This rotor part joins a drone motor's magnets to its shaft and to two folding blades below. Datum: lower end of the magnet ring, on the shaft's axis, z up; mm.

- Magnet ring: steel, bore 56.4, outside 60, standing on z 0.
- Shaft: diameter 5.99, plain; it must turn with this part. The lower bearing's inner ring, 8.9 outside, ends at z 2 and takes 43 N of lift.
- Windings reach down to z 0.2, at radius 18 to 25, and need cooling air from below.
- Blades: 8 thick, bore 8.2, pivoting 17 either side of the axis, with a 0.5 washer above and below. The upper washer, bore 9.1 and outside 16, seats at z −4.
- A tie plate joins the pivots' ends at z −13. It has 8.0 recesses, 1.5 deep, and M3 clearance holes.
- 15,400 rpm; each blade pulls outward with 1.2 kN.
- 80,000 a year.

The steel ring carries the magnetic flux, so the bell can be light aluminium. At 80,000 a year it is die-cast in A380. Only fits and threads are machined: spigot and bore in one chucking, then the pivots from that bore, which keeps the rotor true.

A 56.34 mm spigot centres the magnet ring. The 5.96 mm bore presses on the shaft. The central boss rises to z 2 and bears on the bearing's inner ring, so lift does not push against the press fit.

The blade pivots are 7.96 mm posts cast in one with the bell, each tapped M3. They enter the tie plate's recesses, so the screws carry no side load. A post has 0.02 mm of play a side there and bends only about 0.01 mm, so it is reckoned as held at its root alone: it sees 1,200 N × 4.5 mm = 5.4 N m there, or about 109 MPa, against a yield of about 160 MPa for A380. A 0.5 mm fillet eases that corner.

Six windows between the spokes let air in. They widen both ways from the die's parting.

The model, in CadQuery:

```python
"""Motor bell. Its z 0 lies 19.5 mm above the brief's datum, the lower end of the magnet ring."""

import math
import cadquery as cq

SIDES = (1, -1)
CORED_DRAFT = 2
MOTOR_R = 30
STACK_FOOT = -17.5
BEARING_BORE = 6
SHAFT_D = BEARING_BORE - 0.01
RING_BORE, RING_FOOT, BELL_FOOT, BLADE_SEAT = 28.2, -19.5, -23, -23.5
PIVOT_R = 17
BLADE_T = 8
POST_D, POST_H, POST_SPIGOT, POST_FILLET = 8, BLADE_T + 1, 1.5, 0.5  # the pivots are part of the bell and end in the tie plate's recesses


def slope(length, angle):
    return length * math.tan(math.radians(angle))


def turned(profile):
    """A profile of (radius, z) revolved about z."""
    return cq.Workplane("XZ").polyline(profile).close().revolve(360, (0, 0, 0), (0, 1, 0))


def drilled(d, depth, tap, tap_depth):
    """What drill and tap take out, upwards from the origin."""
    r, wide = d / 2, tap / 2
    return turned([(0, -0.5), (wide, -0.5), (wide, tap_depth), (r, tap_depth), (r, depth), (0, depth + 0.6 * r)])


POST_END, POST_R = BLADE_SEAT - POST_H - POST_SPIGOT, (POST_D - 0.04) / 2
BELL_BORE, SPIGOT_TOP, BOSS_FOOT, BELL_PARTING = SHAFT_D - 0.03, STACK_FOOT - 0.3, BELL_FOOT - 1.5, RING_FOOT - 1.8


def motor_bell():
    """With its magnet ring and tie plate it is balanced to G6.3, by putty inside the rim."""
    spigot, floor = RING_BORE - 0.03, BELL_FOOT + 3
    pivot = (
        cq.Workplane("XZ")
        .moveTo(0, POST_END)
        .lineTo(POST_R, POST_END)
        .lineTo(POST_R, BLADE_SEAT - POST_FILLET)
        .tangentArcPoint((POST_R + POST_FILLET, BLADE_SEAT), relative=False)
        .lineTo(8, BLADE_SEAT)
        .lineTo(8 + slope(2, 10), BLADE_SEAT + 2)
        .lineTo(0, BLADE_SEAT + 2)
        .close()
        .revolve(360, (0, 0, 0), (0, 1, 0))
    )
    bell = turned([
        (0, STACK_FOOT), (4.2, STACK_FOOT), (4.4, STACK_FOOT - 0.6), (6.3, STACK_FOOT - 0.6),
        (7, floor), (25.4, floor), (26, SPIGOT_TOP), (spigot - 0.3, SPIGOT_TOP),
        (spigot, SPIGOT_TOP - 0.3), (spigot, RING_FOOT), (MOTOR_R, RING_FOOT), (MOTOR_R, BELL_PARTING),
        (MOTOR_R - 3, BELL_FOOT), (5.3, BELL_FOOT), (5.1, BOSS_FOOT), (0, BOSS_FOOT),
    ])
    for s in SIDES:
        bell = bell.union(pivot.translate((s * PIVOT_R, 0, 0)))

    # air windows between the spokes, widening both ways from the parting
    window = (
        cq.Workplane("XY", origin=(17, 0, BELL_PARTING))
        .placeSketch(cq.Sketch().rect(13, 6.5).vertices().fillet(2.5))
        .extrude(BELL_PARTING - BLADE_SEAT, both=True, taper=-CORED_DRAFT)
    )
    for angle in (48, 90, 132, 228, 270, 312):
        bell = bell.cut(window.rotate((0, 0, 0), (0, 0, 1), angle))

    bore = cq.Workplane("XY", origin=(0, 0, STACK_FOOT)).circle(BELL_BORE / 2).extrude(-7)
    return bell.cut(bore)


result = motor_bell()
for s in SIDES:
    result = result.cut(drilled(2.5, 11, 3, 9.5).translate((s * PIVOT_R, 0, POST_END)))
```
